Design the pivot pin that holds a wheel bracket in a fork. It must go in from one side, come out again for service, and not turn in the fork.

Distances are from the fork's mid-plane. Two 12 mm stiffeners with 25 mm bores have their outer faces at ±81 mm. The bracket turns on two greased bushes, 25 mm bore and 25 mm long, centred at ±54.5 mm. Outside the stiffeners, the fork's 4 mm flanges are notched. One notch is 34 mm wide, with a straight edge 13.6 mm above the pin's axis. The other is 38 mm wide and clears 19 mm above the axis.

The bracket loads the pin with 40 kN and swings 54°. Nothing may stand out more than 1.5 mm beyond the flanges, since pallets slide past. Yearly need: 120.

Each side passes 20 kN from bush to stiffener over 20.5 mm, which makes 410 N m and about 270 MPa in a 25 mm pin. Heat-treated 42CrMo4 carries that with a good margin. The pin is turned, its shank ground to 24.95 mm, and then blackened.

A 31 mm head, 4 mm thick, sits in the first notch. A flat milled 13 mm from the axis lies 0.6 mm under the notch's straight edge, so the head cannot turn and needs no separate lock.

At the other end, a 23.9 mm groove takes a standard circlip in the second notch. Head and groove are 163 mm apart over 162 mm of steel; the extra 1 mm absorbs the scatter of the welded fork. The tip beyond the groove is only 2.4 mm long, so the pin stays within about 1 mm of the flanges.

The model, in FreeCAD:

```python
"""Bracket pin. Head and circlip lie in notches of the fork's flanges, and the flat keeps it from turning."""

import FreeCAD as App
import Part
from FreeCAD import Vector

PLATE = 12  # thickness of the stiffeners
FORK_W = 170
FORK_T = 4
STIFFENER_X = FORK_W / 2 - FORK_T - PLATE / 2
PIN_PLAY = 0.05
BRACKET_PIN = 25
BRACKET_PIN_FLAT = 13
END_FLOAT = 1  # between the pin's head and its clip, for the scatter of the welded fork
BRACKET_GRIP = 2 * STIFFENER_X + PLATE + END_FLOAT
CIRCLIPS = {25: (23.9, 1.2), 30: (28.6, 1.5)}  # DIN 471: groove, thickness


def block(x0, x1, y0, y1, z0, z1):
    return Part.makeBox(x1 - x0, y1 - y0, z1 - z0, Vector(x0, y0, z0))


def headed_pin(diameter, grip, tip=4):
    """A pin whose head bears at z = 0, with a DIN 471 groove beyond the grip."""
    r, (groove, width) = (diameter - PIN_PLAY) / 2, CIRCLIPS[diameter]
    far = -grip - width - 0.1
    chamfer = Part.makeCone(r - tip / 4, r, 3 * tip / 8, Vector(0, 0, far - tip))
    end = Part.makeCylinder(r, 5 * tip / 8, Vector(0, 0, far - 5 * tip / 8))
    neck = Part.makeCylinder(groove / 2, -grip - far, Vector(0, 0, far))
    shank = Part.makeCylinder(r, grip, Vector(0, 0, -grip))
    head = Part.makeCylinder(diameter / 2 + 3, 3.5)
    crown = Part.makeCone(diameter / 2 + 3, diameter / 2 + 2.5, 0.5, Vector(0, 0, 3.5))
    return chamfer.multiFuse([end, neck, shank, head, crown]).removeSplitter()


pin = headed_pin(BRACKET_PIN, BRACKET_GRIP, 2.4)
pin = pin.cut(block(-BRACKET_PIN, BRACKET_PIN, BRACKET_PIN_FLAT, BRACKET_PIN, 0, FORK_T))

result = pin
Part.show(result)
```
